A robot's floor cables plug into a sheet metal box behind its cast base, and this part closes the box from below against dust and dropped screws. Heights count from the base's underside, distances backwards from the robot's upright axis. The box's wall is a U of 2.5 mm zinc-plated steel: its inner faces lie 272 mm to each side of the middle and 587.5 back, its inner bends have a radius of 3.75, and its lower edge is at height 5. In front stands the casting, whose rear face is 415 back and whose underside there is at height 8; a cover under the base, at heights 6 to 8, ends 412 back. The pedestal's top lies at height 0. It bears only loose cables, indoors, and 300 are needed a year.

The floor has to fill the U, reach under the casting and stay clear of the pedestal, all within 8 mm of height. A flat plate does that, laser-cut from 2.5 mm DC01. It is the same steel and thickness as the wall, so the two weld evenly and can be zinc-plated together.

It lies from height 5 to 7.5, flush with the wall's lower edge. That leaves 0.5 mm under the casting; a 3 mm sheet would touch it. The plate is 544 mm wide, to meet both side walls, and 175 deep, from 587.5 to 412.5 back. So its front edge laps 2.5 mm under the casting and stops 0.5 short of the base's cover. Sealant closes these seams.

The two rear corners are rounded to 4 mm, which clears the wall's 3.75 bends. The front corners stay square. There are no holes, since nothing is screwed to it.

CAD program (CadQuery, mm):

```python
"""Connector floor."""

import cadquery as cq

BASE_REAR = -415
PANEL_X = -590
PANEL_HALF = 272

x = PANEL_X + 2.5
# sealant closes the box's seams
result = (
    cq.Workplane("XY", origin=(0, 0, 5))
    .moveTo(x, -PANEL_HALF)
    .lineTo(BASE_REAR + 2.5, -PANEL_HALF)
    .lineTo(BASE_REAR + 2.5, PANEL_HALF)
    .lineTo(x, PANEL_HALF)
    .close()
    .extrude(2.5)
    .edges("|Z and <X")
    .fillet(4)
)
```
